Two roller-lever switches watch the tilt of a welding table. One piece on the tilt trunnion has to work both.

- Trunnion stub: 49.97 mm diameter, free for 21 mm outward from a fixed bearing face. It turns with the table from −2° to 133°.
- Switch levers pivot 112 mm from the stub's axis, at −19° and +19° from a fixed line, counted the way the table tilts. Their arms are 30 mm and point at the axis when at rest, with 18 mm rollers.
- Measured from the bearing face, the arms end at 2 mm and the rollers lie between 2 and 9 mm.
- A switch opens at 25° of lever and is damaged beyond 70°.
- The −19° switch must open at 92° of tilt and stay open to the end. The +19° switch opens at 130°.
- The setting is found on test and must then hold. Dusty shop; 40 a year.

The switches stand 38° apart and so do their opening points, so a single lobe can serve both in turn. Its top has a radius of 85 mm over 36°. That lifts a roller's centre to 94 mm and turns the lever 47°, well past the 25° that opens it and short of 70°. The flanks run down to 68 mm, which passes under a resting roller by 5 mm.

For setting on test I use a slit collar: a 50.07 mm bore, a 2 mm slit and one M6 screw across a 32 mm wide ear, cleared in one half and tapped in the other. Any angle can be found and clamped without a key.

It is 12 mm S235, laser cut and zinc plated. A laser doesn't hold the bore's 0.1 mm of play in plate this thick, so the bore is cut at 49 mm and bored out to 50.07 mm before plating, with a 2 mm shim clamped in the slit. Set 4 mm off the bearing face, it clears the arms by 2 mm and meets 5 mm of the rollers' width.

The model, in build123d:

```python
"""Limit cam. A slit collar with one lobe, which opens the −19° switch, holds it, and then opens the +19° switch.

z is the stub's axis, and the lobe's middle lies on +x. z = 0 is the outer face, 16 mm off the bearing face; z = 12 is the inner one.
CAM.x and HOLLOW.end are counted outward from 360 mm inside the bearing face.
"""

import math
from types import SimpleNamespace as Sizes
from build123d import *

def sin(angle):
    return math.sin(math.radians(angle))


def cos(angle):
    return math.cos(math.radians(angle))


def polar(radius, angle):
    return (radius * cos(angle), radius * sin(angle))


CLEAR = {3: 3.4, 4: 4.5, 5: 5.5, 6: 6.6, 8: 9, 10: 11, 12: 13.5}
HOLLOW = Sizes(stub=49.97, end=381, bore=40)  # the trunnion's stub carries the cam
CAM = Sizes(x=364, t=12, hub=34, play=0.05, top=85, foot=68, dwell=18, ramp=33, lead=17.5, ear=46, ear_w=32, slit=2, screw=37)  # lead: from its middle to a switch that it opens
LOW, HIGH = (Align.CENTER, Align.CENTER, Align.MIN), (Align.CENTER, Align.CENTER, Align.MAX)


def spot(origin, x_dir=(1, 0, 0), z_dir=(0, 0, 1)):
    return Location(Plane(origin, x_dir, z_dir))


def holes(places, d):
    """Round holes in the open sketch."""
    with Locations(*places):
        Circle(d / 2, mode=Mode.SUBTRACT)


with BuildPart() as cam:
    with BuildSketch():
        Circle(CAM.hub)
        with BuildLine():
            Polyline(polar(CAM.top, CAM.dwell), polar(CAM.foot, CAM.ramp), (0, CAM.hub), (0, -CAM.hub), polar(CAM.foot, -CAM.ramp), polar(CAM.top, -CAM.dwell))
            CenterArc((0, 0), CAM.top, -CAM.dwell, 2 * CAM.dwell)
        make_face()
        Rectangle(CAM.ear, CAM.ear_w, align=(Align.MAX, Align.CENTER))
        Rectangle(CAM.ear, CAM.slit, align=(Align.MAX, Align.CENTER), mode=Mode.SUBTRACT)
        holes([(0, 0)], HOLLOW.stub + 2 * CAM.play)
    extrude(amount=CAM.t)
    with Locations(spot((-CAM.screw, 0, CAM.t / 2), (1, 0, 0), (0, 1, 0))):
        Cylinder(CLEAR[6] / 2, CAM.ear_w / 2, align=LOW, mode=Mode.SUBTRACT)
        Cylinder(6 / 2, CAM.ear_w / 2, align=HIGH, mode=Mode.SUBTRACT)

result = cam.part
```
